Each side guard of a ride-on truck swings on a fixed upright support. Datum: x back from the fork face, z from the floor. The support's inner face is at y 245.

- Guard pivot: M16 bolt with a Ø17 shank at (812, 850). Ø10 stop pin at (790.4, 830.6).
- Locking pawl: M12 screw at (750.8, 848.3). Its switch, M12 x 1, at (688.8, 845.8).
- Carried on the outer face: a 15 thick boss plate, x 732 to 834, z 812 to 872; a spring seat, x 703 to 727, z 796 to 808; a hood bracket, x 826 to 834, z 755 to 785.
- Supported by a wall at x 603 and by a deck edge, x up to 772, z 860 to 870.
- An electrical panel below reaches z 820 at the wall. A cover lies above z 879.
- Load: 900 N at the guard's end, 620 from the pivot, in any direction.
- 1,200 a year, half for each side.

All the guard's fittings share one plane, so the support is a flat S355 plate, 12 thick. It is laser cut, drilled and tapped, then welded to the wall and the deck. It has no bends, so the same blank serves left and right.

The outline goes only where something needs it. Near the wall its lower edge is at z 822, just above the electrical panel. It drops to 788 at the spring seat, and to 748 at the rear for the hood bracket. The top is at z 877, 2 under the cover.

A sideways push is the worst case. Behind the deck's end at x 772 it gives about 900 x 660 = 594 Nm. Plate and boss together are 27 thick there and the boss is 52 high, so the stress is about 594,000 / (52 x 27² / 6) = 94 MPa.

The 12 mm also gives the M12 pawl screw a full diameter of thread. The switch screws into a fine thread, so its gap can be set.

The part in CadQuery (millimetres):

```python
"""Guard plate, drawn lying flat: x runs back from the fork face, y is the height above the floor, and z runs through the thickness."""

import math
import cadquery as cq

SIDE_T = 8
BAY_REAR = 595
WALL_X = BAY_REAR + SIDE_T
BELT_Z = 877
GUARD_X = 812
GUARD_Z = 850
GUARD_HUB_R, GUARD_BOLT_D, GUARD_PIN_R, GUARD_PIN_ANGLE, GUARD_PIN_D = 42, 17, 29, 222, 10
GUARD_PLATE_T = 12
PAWL_ANGLE = 40
PAWL_REACH = 48
PAWL_DEPTH = 8
PAWL_FLAG = (-62, -10)
PAWL_FLAG_GAP = 7.5


def polar(r, angle, centre=(0, 0)):
    return centre[0] + r * math.cos(math.radians(angle)), centre[1] + r * math.sin(math.radians(angle))


GUARD_PIN = polar(GUARD_PIN_R, GUARD_PIN_ANGLE, (GUARD_X, GUARD_Z))
PAWL_AT = polar(-PAWL_REACH, PAWL_ANGLE, polar(GUARD_HUB_R - PAWL_DEPTH / 2, PAWL_ANGLE + 90, (GUARD_X, GUARD_Z)))  # in line with the tooth's pull
GUARD_SENSOR = PAWL_AT[0] + PAWL_FLAG[0], PAWL_AT[1] + PAWL_FLAG[1] + PAWL_FLAG_GAP

# corners (x, y, radius)
corners = [(WALL_X, 822, 0), (672, 822, 20), (698, 788, 12), (764, 788, 20), (790, 748, 10), (836, 748, 5), (836, BELT_Z, 15), (WALL_X, BELT_Z, 0)]

plate = cq.Workplane("XY").polyline([(x, y) for x, y, r in corners]).close().extrude(GUARD_PLATE_T)
for x, y, r in corners:
    if r:
        plate = plate.edges(cq.selectors.NearestToPointSelector((x, y, GUARD_PLATE_T / 2))).fillet(r)

result = (
    plate.faces(">Z")
    .workplane(origin=(0, 0, 0))
    .pushPoints([(GUARD_X, GUARD_Z)])
    .hole(GUARD_BOLT_D)
    .pushPoints([GUARD_PIN])
    .hole(GUARD_PIN_D)
    .pushPoints([GUARD_SENSOR, PAWL_AT])
    .hole(12)
)
```
